On the robot's right side, this piece holds an upright handle pole and one end of a tilting camera bar; positions are from the pole's axis, heights from the floor. The 20 mm pole stands from 130 up, with a fore-and-aft M4 cross hole at 211; the shell's side has an open-topped channel from 122 to the roof at 220, its floor 15 inboard, 30.3 wide, with a 2.65 deep groove reaching 17.65 forward and, from 130 up, a 5 deep recess reaching 31.3 rearward over M4 nuts at 23, heights 140 and 192. The bar's 7.9 journal lies crosswise at 287, from its lug 37.6 inboard to 26.4 inboard, where a 12 mm washer and screw go on from outside, and a 5 mm stop peg, 4.5 long and 11 below it, must limit tilt to 20° each way. A walker's pull puts 8.5 N on the pole at 904; 50 a year.

The pull bends the pole with 8.5 × 630 = 5.4 N m at a mouth 274.5 mm up, so the pole needs depth. A 20.3 mm bore, 144.5 deep, turns that into about 37 N at its foot. The pole stands on an 8 mm floor, and the thinnest wall round it is 4.85 mm.

Bore, channel fit and camera bearing in one piece suit PA12 powder printing, with the bore upright. The body is 30 mm wide, flat inside and round outside.

It slides down the channel. A 2.5 mm rib in front hooks into the groove, and a 5 mm wing behind takes two M4 screws. If those alone held the pull, the upper one would see the most, 8.5 × 764 / 52 = 125 N.

On top, a cheek with a 6 mm wall has an 8.2 mm hole for the journal and a curved slot, 3.4 deep, for the peg. It is open outward, so the journal's washer and screw can go on before the pole is put in; with the pole in place, they can't be reached.

The part in build123d (millimetres):

```python
"""Right socket."""

import math
from build123d import *

FORE = (0, -1, 0)
AFT = (0, 1, 0)
UNDER_TOP = (Align.CENTER, Align.CENTER, Align.MAX)
M4_CLEAR = 4.5
TAPPING_PILOT = 2.3
LEAD_IN = 0.5
SLIP = 0.3
SHELL_W = 200
ROOF = 220
EDGE_R = 16
POLE_X = 110
POLE_D = 20
POLE_BOLT_Z = 211
SOCKET_W, SOCKET_Z, SOCKET_TOP = 30, 122, 274.5
SOCKET_X = POLE_X - SOCKET_W / 2
CHEEK_IN, CHEEK_OUT, CHEEK_Z, CHEEK_TOP, CHEEK_WALL, CHEEK_BEVEL = 74, 98, 268.5, 303, 6, 9
TILT_Z, TILT, STOP_R, STOP_D, STOP_L, JOURNAL_D = 287, 20, 11, 5, 4.5, 7.9  # pivot and stops
WASHER_T = 1.6
WING_Y, WING_Z, SOCKET_SCREW_Y, SOCKET_SCREW_Z, RIB = 31, 130, 23, (140, 192), 2.5  # each socket's rear wing and front rib
WING_T = SHELL_W / 2 - SOCKET_X
POLE_Z = 130
CORD_BOSS_D = 9
CORD_BOSS_Y = 19.5
CORD_PILOT = 8
SOCKET_CLIP_Z = 264


def polar(radius, angle):
    return radius * math.cos(math.radians(angle)), radius * math.sin(math.radians(angle))


def aim(point, way):
    """A place whose +Z points along way."""
    return Plane(origin=point, z_dir=way).location


def backward(x, y, z):
    """A place with +Z toward the tail and +Y up."""
    return Plane(origin=(x, y, z), x_dir=(-1, 0, 0), z_dir=AFT).location


def outline(*corners):
    """A face through corners (x, y) or (x, y, radius)."""
    face = Face(Wire.make_polygon([(c[0], c[1], 0) for c in corners]))
    for x, y, radius in (c for c in corners if len(c) == 3):
        face = face.fillet_2d(radius, [face.vertices().sort_by_distance((x, y, 0))[0]])
    return face if face.normal_at().Z > 0 else -face


def turned(*corners):
    """A solid of revolution about Z through corners (r, z) or (r, z, radius)."""
    return Solid.revolve(Plane.XZ * outline(*corners), 360, Axis.Z)


def bore(d, depth):
    """A cutter for a hole from z = 0 downward, with its lead-in."""
    return turned((0, 0), (d / 2 + LEAD_IN, 0), (d / 2, -LEAD_IN), (d / 2, -depth), (0, -depth))


def cord_boss(z):
    """A place behind the pole for a cord clip's boss, which only the left socket has."""
    return backward(0, CORD_BOSS_Y, z)


side = -1

r, flat, inner, outer = SOCKET_W / 2, SOCKET_X - POLE_X, CHEEK_IN - POLE_X, CHEEK_OUT - POLE_X
pole_bore, bearing = bore(POLE_D + SLIP, SOCKET_TOP - POLE_Z), bore(JOURNAL_D + SLIP, CHEEK_WALL)
cheek = Plane.XZ * outline((inner, CHEEK_Z), (outer, CHEEK_Z), (outer, CHEEK_TOP - CHEEK_BEVEL, 2), (outer - CHEEK_BEVEL, CHEEK_TOP, 2), (inner, CHEEK_TOP, 2))
shell_side = Plane.XZ * outline((flat - EDGE_R, SOCKET_Z), (flat + WING_T, SOCKET_Z), (flat + WING_T, ROOF, EDGE_R), (flat - EDGE_R, ROOF))
swing = TILT - math.degrees(SLIP / 2 / STOP_R)
stop_slot = Face(Edge.make_three_point_arc(*[polar(STOP_R, a - 90) for a in (-swing, 0, swing)]).offset_2d((STOP_D + SLIP) / 2))
with BuildPart() as tongues:
    with BuildSketch(Plane.YZ.offset(flat)):
        add(outline((-r, SOCKET_Z), (-r - RIB, SOCKET_Z + RIB), (-r - RIB, ROOF), (-r, ROOF)))
    extrude(amount=RIB)
    with BuildSketch(Plane.YZ.offset(flat)):
        add(outline((r, WING_Z), (WING_Y, WING_Z, 1), (WING_Y, ROOF), (r, ROOF)))
        with Locations(*[(SOCKET_SCREW_Y, z) for z in SOCKET_SCREW_Z]):
            Circle(M4_CLEAR / 2, mode=Mode.SUBTRACT)
    extrude(amount=WING_T)
    extrude(shell_side, 2 * WING_Y, both=True, mode=Mode.INTERSECT)
with BuildPart() as part:
    with BuildSketch(Plane.XY.offset(SOCKET_Z)):
        Circle(r)
        Rectangle(r, SOCKET_W, align=(Align.MAX, Align.CENTER))
    extrude(amount=SOCKET_TOP - SOCKET_Z)
    chamfer(part.edges().filter_by(Plane.XY).filter_by(lambda e: e.center().X > flat + 1 and e.center().Z < POLE_Z), LEAD_IN)
    extrude(cheek, r, both=True)
    add(tongues.part)
    with Locations((inner + CHEEK_WALL, 0, SOCKET_TOP)):
        Box(SOCKET_W, SOCKET_W - 2 * CHEEK_WALL, SOCKET_W, align=(Align.MIN, Align.CENTER, Align.MIN), mode=Mode.SUBTRACT)
    with Locations((0, 0, SOCKET_TOP)):
        add(pole_bore, mode=Mode.SUBTRACT)
    with Locations(aim((0, 0, POLE_BOLT_Z), FORE)):
        Cylinder(M4_CLEAR / 2, SOCKET_W + 1, mode=Mode.SUBTRACT)
    with Locations(aim((inner, 0, TILT_Z), (-1, 0, 0))):
        add(bearing, mode=Mode.SUBTRACT)
    with BuildSketch(Plane.YZ.offset(inner)):
        with Locations((0, TILT_Z)):
            add(stop_slot)
    extrude(amount=STOP_L - WASHER_T + LEAD_IN, mode=Mode.SUBTRACT)
    if side > 0:
        with Locations(cord_boss(SOCKET_CLIP_Z)):
            Cylinder(CORD_BOSS_D / 2, CORD_PILOT, align=UNDER_TOP)
            Cylinder(TAPPING_PILOT / 2, CORD_PILOT, align=UNDER_TOP, mode=Mode.SUBTRACT)
    else:
        mirror(about=Plane.YZ, mode=Mode.REPLACE)

result = part.part
```
